A stainless steel plate is bolted to an aluminium block in the drive of a knee exerciser. Wet disinfectant gets there, so we want a separator that keeps the two faces from touching.

Use the middle of the joint as datum. The block's face is 70 x 20 mm with round ends, the plate's 70 x 22 mm. Two M6 screws pass through at ±24 mm on the long axis. They are 20 mm long and go through a 3 mm washer and the 5 mm plate before the separator. At least 7 mm of thread must remain in the block.

Up to 840 N passes through the joint, with a 23 N m tilt about the long axis, and both reverse with each stroke. The separator must not swell or soften when wet. 600 a year are needed.

Acetal takes up very little water and keeps the two wet faces apart; only the screws still bridge them. The shape is flat, so I cut it from sheet by laser; no mould is needed for 600 a year.

The outline follows the larger face, 70 x 22 mm with round ends, so the aluminium is covered to its edge. Two 6.6 mm holes at ±24 mm clear the M6 screws.

Thickness is 4 mm. The screws then keep 20 - 3 - 5 - 4 = 8 mm in the block, above the 7 mm asked. The contact area on the block is about 1,250 mm², so 840 N adds 0.7 MPa. The tilt adds 23,000 / 4,100 = 5.6 MPa at the long edges, still low for acetal.

The part in CadQuery (millimetres):

```python
"""Yoke pad."""

import cadquery as cq

SIDES = (-1, 1)
STACK_L, STACK_W, STACK_SCREW_X = 70, 22, 24
PAD_T = 4

hole_d = 6.6

result = (
    cq.Workplane("XY")
    .slot2D(STACK_L, STACK_W)
    .pushPoints([(s * STACK_SCREW_X, 0) for s in SIDES])
    .circle(hole_d / 2)
    .extrude(PAD_T)
)
```
